Liquid refrigerant has to get from a tee up to the valve that serves a kiosk's mix tank. Take the stop in the tee's upward socket as datum: the tube ends there, pointing down. Its other end meets a brazing sleeve 369 mm higher and 51 mm further forward, in the same vertical plane, and points forward. Tee and sleeve are made for 6.35 mm tube and each take 8 mm of it. The R404A inside may reach 18 bar, and the compressor shakes the line a little. Yearly need: 200.

Both joints are brazed for 6.35 mm tube, so the part is soft copper tube of that size with a 0.8 mm wall. At 18 bar the hoop stress is 1.8 × 2.8 / 0.8, about 6 MPa, a small part of what annealed copper bears.

The two ends lie in one plane at right angles, so one bend joins them and no elbow has to be brazed in. Its centre-line radius is 16 mm, two and a half times the diameter, which a hand bender makes without flattening the tube. That leaves 35 mm straight at the top and 353 mm below, more than the 8 mm that each socket takes. The cut length is about 413 mm.

The model, in FreeCAD:

```python
"""Tank feed.

x runs to the right, y back and z up. The origin is the middle of the freezing cylinder's mouth;
the stop in the tee's upward socket lies at (102.2, 495, 16).
"""

import FreeCAD as App
import Part
from FreeCAD import Vector
import math

LINER = 1
CASE_HALF = 120
FOAM = 20
TANK_HALF = CASE_HALF - LINER - FOAM
LIQUID_D = 6.35
PIPE_WALL = 0.8
LIQUID_R = 16
STUB_Y = 310
COIL_TOP = 385
COIL_SET = 3.2
LIQUID_X = TANK_HALF + COIL_SET
INLET_END = 345
EXPANSION_LONG = 24
SOLENOID_LONG = 110
TEE_HALF = 16
TEE_Y = INLET_END + EXPANSION_LONG + SOLENOID_LONG + TEE_HALF
TANK_FEED = [Vector(LIQUID_X, STUB_Y + EXPANSION_LONG + SOLENOID_LONG, COIL_TOP), Vector(LIQUID_X, TEE_Y, COIL_TOP), Vector(LIQUID_X, TEE_Y, TEE_HALF)]
points = TANK_FEED
d = LIQUID_D
wall = PIPE_WALL
r = LIQUID_R

start, corner, end = points
bend_start = corner - Vector(0, r, 0)
bend_end = corner - Vector(0, 0, r)
bend_mid = corner + Vector(0, -1, -1) * (r * (1 - math.sqrt(0.5)))
path = Part.Wire([
    Part.LineSegment(start, bend_start).toShape(),
    Part.Arc(bend_start, bend_mid, bend_end).toShape(),
    Part.LineSegment(bend_end, end).toShape(),
])


def sweep(radius):
    profile = Part.Wire(Part.makeCircle(radius, start, Vector(0, 1, 0)))
    return path.makePipeShell([profile], True, False)


pipe = sweep(d / 2).cut(sweep(d / 2 - wall))

result = pipe
Part.show(result)
```
